A robot's battery pack rests on its flat lower deck, and this part lies between the two and keeps the pack in place.

- Pack: 95 g, 69 long, 38 wide and 19 high (mm), made of two round cells side by side in a shrunk sleeve. Only a strip about 19 wide along its underside is flat.
- The deck below is smooth acrylic, with no holes under the pack.
- Running into a wall stops the robot at about 620 m/s², along the pack's length.
- The pack is replaced when it ages, without damage to the deck.
- The part should not show beyond the pack's outline.
- One for each robot, five a year.

A strap or bracket would need holes in the deck, so I stick the pack down with double-sided polyethylene foam tape, cut to a 30 x 62 mm rectangle.

At the wall the pack pushes with 0.095 x 620 = 59 N. Only the flat strip is sure to touch, 19 x 62 = 1,180 mm², so the shear is 0.05 MPa for an instant. The pad's extra width lets the foam meet the start of the cells' curve when the pack is pressed down.

It stays 4 mm inside the pack's sides and 3.5 mm inside its ends, so no sticky edge shows. At 3 mm thick, the foam can be sawn through with nylon fishing line when the pack has to come off. Don't use a blade or a metal wire: either can cut through the pack's thin sleeve and short the lithium-ion cells, which can start a fire, and a blade also scratches the deck. The corners have a 1.5 mm radius, so they don't peel first.

CAD program (FreeCAD, mm):

```python
"""Battery pad."""

import FreeCAD as App
import Part
from FreeCAD import Vector

PACK_PAD_T = 3
PACK_PAD_W, PACK_PAD_L = 30, 62
PAD_R = 1.5

pad = Part.makeBox(PACK_PAD_W, PACK_PAD_L, PACK_PAD_T,
                   Vector(-PACK_PAD_W / 2, -PACK_PAD_L / 2, 0))
corners = [e for e in pad.Edges if e.BoundBox.ZLength > PACK_PAD_T / 2]
pad = pad.makeFillet(PAD_R, corners)

result = pad
Part.show(result)
```
